Seven loose graphite vanes are carried round by this part in an oil-less vacuum pump at 1,420 rpm. z = 0 is the chamber's wall at the motor end.

- Iron chamber: 110 mm bore, 63 long, its centre 5.5 below the shaft. Running gaps: 0.06 at the top and at z = 0, 0.12 at the far end.
- Vanes: 31 high, 62.85 long, 3.92 thick. Their running edge is bevelled 13° across the thickness to lie on the bore. At the top they must go right in.
- Shaft: 20 mm, from a shimmed shoulder at z = 0.06 to 47, with an M8 thread. A 6 mm key, 32 long with round ends, stands 2.5 proud from z = 8 to 40.
- A 25 mm disc, 5 thick, clamps the part on. Washer and screw head add 8.8; none may protrude.
- Torque 3.7 N·m; 530 N sideways from the vacuum; 80 K above the room.
- Quantity: 4,000 a year.

The gaps fix the outside: 110 − 2 × (5.5 + 0.06) = 98.88 mm diameter, and 63 − 0.18 = 62.82 mm long. They must survive 80 K. An aluminium rotor would grow 0.047 mm more in radius than the iron chamber and use up most of the top gap. Cast iron bar is turned, broached, slit, ground and balanced.

The seven slots are 4 mm wide and run straight through, so a saw can cut them. They are 31.5 mm deep at their middle and swallow the vane. Set 12 mm off centre, they meet the bore at about 13° on average, the bevel's angle. The offset also leaves 5.3 mm of iron between slot and screw recess; radial slots as deep would leave 4.

That recess is 28 mm wide and starts 48 mm in, 1 mm past the shaft's end, so the disc clamps the rotor and not the shaft. The screw head ends 1 mm below the face.

The key presses with 370 N on 26 × 2.5 mm, about 6 MPa.

The model, in OpenSCAD:

```openscad
// Rotor. Here z = 0 is its own face at the motor end, 0.06 from the chamber's wall.

$fn = 192;

eps = 0.01;

BORE = 110;
LENGTH = 63;
ECCENTRIC = 5.5;
GAP = 0.06;  // at top and flange
PLATE_GAP = 0.12;  // at the end plate, toward which the warm rotor grows from the motor's fixed bearing
ROTOR_D = BORE - 2 * (ECCENTRIC + GAP);
ROTOR_L = LENGTH - GAP - PLATE_GAP;
HUB_D = 20;
HUB_L = 48;
KEY_W = 6;
KEY_TO = 12.8;
HUB_LEAD = 0.5;
RECESS_D = 28;
VANES = 7;
SLOT_W = 4;
SLOT_OFFSET = 12;
SLOT_FLOOR = 16.5;

module profile() {
    difference() {
        circle(d = ROTOR_D);
        circle(d = HUB_D);
        translate([0, -KEY_W / 2])
            square([KEY_TO, KEY_W]);
        for (i = [0 : VANES - 1])
            rotate(i * 360 / VANES)
                translate([SLOT_FLOOR, -SLOT_OFFSET - SLOT_W / 2])
                    square([ROTOR_D, SLOT_W]);
    }
}

module rotor() {
    difference() {
        linear_extrude(ROTOR_L)
            profile();
        translate([0, 0, -eps])
            cylinder(r1 = HUB_D / 2 + HUB_LEAD + eps, r2 = HUB_D / 2 - HUB_LEAD, h = 2 * HUB_LEAD + eps);
        translate([0, 0, HUB_L])
            cylinder(d = RECESS_D, h = ROTOR_L);
    }
}

rotor();
```
